- Floating end of a beam position monitor: it seals against the next pipe while a clamp ring, free to turn until tightened, presses it there.
- All depths run back from the sealing face; diameters are about the beam axis.
- Pipe flange: plain flat face.
- O-ring: 37.82 inside, 1.78 cord; must not fall out when the face is upright.
- Clamp ring, in two halves: recess 46.3 across. Its rib has a 39.6 bore, bears forward at depth 2.70, and is 1.45 thick there, thickening outward at 20° behind. Total force 10.6 kN.
- Bellows behind: end plate with a rim 48 across and 0.35 thick, joined permanently.
- Clamp washers seat at depth 7.13 and reach in to radius 23.0, over that rim. They must not touch it.
- A fixed sleeve, 32.5 outside, stands within; this part shifts 0.2 sideways round it.
- Vacuum inside, 120 °C bake, magnet nearby. Make 20 a year.

The clamp force should pass straight to the pipe, not through the thin neck. The shoulder is 46.1 mm across and 2.7 mm thick, and the rib presses on its back. In front, the land outside the O-ring groove takes 10 600/(π/4 × (46.1² − 43.2²)) = 52 MPa.

Behind the shoulder, a neck 38.9 mm across and 2 mm wide gives the rib 0.22 mm of axial play, so the ring turns freely. A 20° cone then runs out to a lip 48 mm across and 0.35 mm thick, equal to the bellows' rim for an even edge weld.

The total length of 6.25 mm puts the back of that rim at 6.60 mm, 0.53 mm short of the washers. The 35 mm bore clears the sleeve by 1.25 mm.

The groove is 1.32 mm deep for a 26% squeeze, with an inner wall undercut at 70° to hold the ring. Stainless 316 is turned, grooved and necked in one chucking, then parted and faced at the lip.

The model, in FreeCAD:

```python
"""Seal flange."""

from math import radians, tan
import FreeCAD as App
import Part
from FreeCAD import Vector

LEAD_IN = 0.25  # chamfer that clears the root of a mating shoulder
GROOVE_OD, GROOVE_DEPTH = 43.2, 1.32
GROOVE_CORNER = 0.4
GROOVE_ID, DOVETAIL = 38.5, 70  # the ring is stretched over this lip, and the undercut wall behind it keeps it in
GROOVE_LIP_R = 0.13  # so that the lip can't nick the ring
LAND_RELIEF = 0.13  # the face inside the groove stands back
GROOVE_TOP_D = GROOVE_ID + 2 * GROOVE_LIP_R * (1 / tan(radians(DOVETAIL / 2)) - 1)  # the lip before it is rounded
GROOVE_ROOT_D = GROOVE_TOP_D - 2 * (GROOVE_DEPTH - LAND_RELIEF) / tan(radians(DOVETAIL))
LIP_D, LIP_T = 48, 0.35  # weld lip, equal to the rim of the bellows' end plate
SEAL_T, SEAL_BORE = 6.25, 35  # its weld to the bellows lies 0.5 below the washers' seat
SHOULDER_D, SHOULDER_T = 46.1, 2.7
NECK_D, NECK_W, LIP_TAPER = 38.9, 2, 20
TAPER_D = LIP_D - 2 * (SEAL_T - SHOULDER_T - NECK_W - LIP_T) / tan(radians(LIP_TAPER))


def half_section(*corners):
    """A face of (diameter, z) corners, to revolve about z."""
    points = [Vector(d / 2, 0, z) for d, z in corners]
    return Part.Face(Part.makePolygon(points + points[:1]))


def circles_at(shape, z):
    """The circular edges of a shape at height z."""
    return [e for e in shape.Edges if isinstance(e.Curve, Part.Circle) and abs(e.Curve.Center.z - z) < 1e-5]


def ring_groove(inward, bore):
    """A half-dovetail O-ring groove and the relieved land inside it."""
    floor, land = inward * GROOVE_DEPTH, inward * LAND_RELIEF
    section = half_section((bore, 0), (GROOVE_OD, 0), (GROOVE_OD, floor), (GROOVE_ROOT_D, floor), (GROOVE_TOP_D, land), (bore, land))
    groove = section.revolve(Vector(0, 0, 0), Vector(0, 0, 1), 360)
    groove = groove.makeFillet(GROOVE_CORNER, circles_at(groove, floor))
    lip = [e for e in circles_at(groove, land) if abs(e.Curve.Radius - GROOVE_TOP_D / 2) < 1e-5]
    return groove.makeFillet(GROOVE_LIP_R, lip)


flange = half_section((SEAL_BORE, 0), (SHOULDER_D, 0), (SHOULDER_D, LEAD_IN - SHOULDER_T),
                      (SHOULDER_D - 2 * LEAD_IN, -SHOULDER_T), (NECK_D, -SHOULDER_T),
                      (NECK_D, -SHOULDER_T - NECK_W), (TAPER_D, -SHOULDER_T - NECK_W),
                      (LIP_D, LIP_T - SEAL_T), (LIP_D, -SEAL_T), (SEAL_BORE, -SEAL_T))
flange = flange.revolve(Vector(0, 0, 0), Vector(0, 0, 1), 360)
groove = ring_groove(-1, SEAL_BORE)

result = flange.cut(groove)
Part.show(result)
```
